The hub connects a hand crank to the shaft of a tube bender. Datum: the hub's inner end, which faces a chain sprocket 1 mm away.

- Shaft: 20 mm, reaching 31 mm into the hub; key 6 x 6 x 25, centred 14.9 mm from the datum and standing 2.5 mm out of the shaft.
- Crank arm: flat steel, 5 mm thick and 40 mm wide, joined for good across the hub's outer end. It has no hole for the shaft.
- Torque: 35 N m, in both directions.
- The crank must not slide off, yet come off for work on the chain.
- 300 a year; hand use in a workshop.

The arm is welded on, so the hub is S235, which needs no preheating. The hub is turned to 32 mm diameter, which leaves 4 mm of the 40 mm arm on each side for the weld bead.

The arm closes the outer end, so the hub must be longer than the shaft's 31 mm reach. At 33 mm it leaves 2 mm between the shaft and the arm.

The 20 mm bore has a broached keyway, 6 mm wide and 2.8 mm deep, running right through. 35 N m on a 10 mm radius is 3.5 kN. Over 19 mm of straight key, 2.5 mm high, that is 74 MPa.

An M6 set screw holds the hub on the shaft and can be eased to take the crank off. Its hole is a quarter turn from the keyway, where the wall is 6 mm thick; over the keyway only 3.2 mm is left. It is made after welding, so that heat and spatter don't spoil the thread.

CAD program (OpenSCAD, mm):

```openscad
// Crank hub.

$fn = 96;

GAP = 82;
BREAK = 0.5;  // chamfer on turned edges
SPROCKET_T = 7.2;
CHAIN_Y = 106.5;
SPROCKET_BACK = CHAIN_Y + SPROCKET_T / 2;
STUB = 20;
KEYWAY_R = 0.5;
KEY_W = 6;
KEY_DEPTH = 2.8;  // depth in the hub
CRANK_KEY_Y = 126;
HUB_D = 32;
HUB_L = 33;
HUB_Y = SPROCKET_BACK + 1;

// A turned ring that rises from z = 0, with its edges broken.
module sleeve(outside, bore, length) {
    ro = outside / 2;
    ri = bore / 2;
    rotate_extrude()
        polygon([
            [ri + BREAK, 0],
            [ro - BREAK, 0],
            [ro, BREAK],
            [ro, length - BREAK],
            [ro - BREAK, length],
            [ri + BREAK, length],
            [ri, length - BREAK],
            [ri, BREAK]
        ]);
}

module hub_keyway(shaft) {
    linear_extrude(height = 2 * GAP, center = true)
        offset(r = KEYWAY_R)
            offset(delta = -KEYWAY_R)
                translate([0, -KEY_W / 2])
                    square([shaft / 2 + KEY_DEPTH, KEY_W]);
}

module side_hole(d, angle, z) {
    translate([0, 0, z])
        rotate([0, 90, angle])
            cylinder(d = d, h = GAP / 2);
}

module hub() {
    difference() {
        sleeve(HUB_D, STUB, HUB_L);
        hub_keyway(STUB);
        side_hole(6, -90, CRANK_KEY_Y - HUB_Y);
    }
}

hub();
```
